- Closes the left side of a camera ball, leads a cable into it, and balances the drive on the ball's right.
- Datum: ball centre, with distances measured to the left along the tilt axis.
- The ball's flat side is at 76 mm, with a 46 mm hole in a 3 mm wall. Three plastic bosses for 2.9 mm tapping screws sit 30 mm from the axis, 120° apart, one straight below it.
- A 12 mm cable, with 3 mm leads in its sheath, arrives from above at 95 mm in a 14 mm rubber sleeve, and must turn into the ball.
- Balance needed: mass times distance from the datum of about 50 kg mm.
- The cap turns with the ball, in rain.
- Make 60 a year.

The balance decides the material. A cap of this size in aluminium would weigh about 170 g and give a third of the 50 kg mm. In brass it weighs about 540 g with its centre 91 mm out, which is 49 kg mm. Brass also stands the rain under its paint.

It is turned from bar. A 68 mm flange, 3 mm thick, takes the three screws, and a 45.6 mm spigot centres it in the ball's wall. The hub itself is 50 mm across and reaches to 110 mm, as nearly solid as the cable allows, because metal far out balances best.

The cable enters through a 14 mm cross hole at 95 mm. The hole is as wide as the sleeve and doesn't grip it, so the sleeve is glued in. From there a 20 mm bore is open toward the ball. The outer end stays closed by a 6 mm floor.

The whole cable can't make this turn. Hole and bore leave room for a bend of about 20 mm radius, and a 12 mm cable needs about 48 mm, four times its diameter. The cable's designer is therefore asked to end its sheath where it leaves the sleeve, 17 mm from the tilt axis; the 3 mm leads need only 12 mm. A sharp edge where hole and bore meet could cut them, so it is rounded to 1 mm.

Rain would enter the ball under a dry flange, along the screws, whose holes are open to the inside, and down the cable, which leads to a hole that faces up. Flange and screws are therefore bedded in neutral silicone of the alkoxy kind, which doesn't attack brass, and the sleeve is glued and sealed with it inside and out. Silicone holds poorly on EPDM, so the cable's designer is asked for a sleeve of silicone rubber. The bed is renewed whenever the cap comes off.

CAD program (CadQuery, mm):

```python
"""Hub cap. Of brass, so that it balances the tilt drive about the roll axis.

The origin is the ball's centre. x runs to the right along the tilt axis, so distances to the left are negative; z is up.
Flange, screws and cable sleeve are set in alkoxy silicone.
"""

import math
import cadquery as cq

SKIN = 3
CLEAR = {2.5: 2.9, 3: 3.4, 4: 4.5, 5: 5.5, 6: 6.6, 8: 9}
BALL_W = 76
HUB_CAP_D, HUB_CAP_END, HUB_CAP_FLOOR, HUB_CAP_RIM, HUB_CAP_SEAT, HUB_CAP_LEAD, LOOP_WAY = 50, -110, 6, 3, 46, -95, 14
LEAD_EDGE = 1  # radius of the edge over which the leads turn
HUB_CAP_SCREWS = [(30 * math.sin(math.radians(a)), 30 * math.cos(math.radians(a))) for a in (60, 180, 300)]

seat_r = (HUB_CAP_SEAT - 0.4) / 2

cap = (
    cq.Workplane("XY")
    .moveTo(HUB_CAP_END, 0)
    .lineTo(HUB_CAP_END, HUB_CAP_D / 2 - 4)
    .tangentArcPoint((4, 4))
    .lineTo(-BALL_W - HUB_CAP_RIM, HUB_CAP_D / 2)
    .lineTo(-BALL_W - HUB_CAP_RIM, 34 - 0.5)
    .lineTo(-BALL_W - HUB_CAP_RIM + 0.5, 34)
    .lineTo(-BALL_W, 34)
    .lineTo(-BALL_W, seat_r)
    .lineTo(SKIN - BALL_W - 0.5, seat_r)
    .lineTo(SKIN - BALL_W, seat_r - 0.5)
    .lineTo(SKIN - BALL_W, 10 + 0.5)
    .lineTo(SKIN - BALL_W - 0.5, 10)
    .lineTo(HUB_CAP_END + HUB_CAP_FLOOR, 10)
    .lineTo(HUB_CAP_END + HUB_CAP_FLOOR, 0)
    .close()
    .revolve(360, (0, 0), (1, 0))
)

lead_hole = cq.Workplane("XY").center(HUB_CAP_LEAD, 0).circle(LOOP_WAY / 2).extrude(HUB_CAP_D)
cap = cap.cut(lead_hole)
cap = cap.edges().filter(lambda e: 5 < e.Center().z < 11).fillet(LEAD_EDGE)  # where hole and bore meet

screw_holes = (
    cq.Workplane("YZ", origin=(-BALL_W, 0, 0))
    .pushPoints(HUB_CAP_SCREWS)
    .circle(CLEAR[3] / 2)
    .extrude(-HUB_CAP_RIM)
)

result = cap.cut(screw_holes)
```
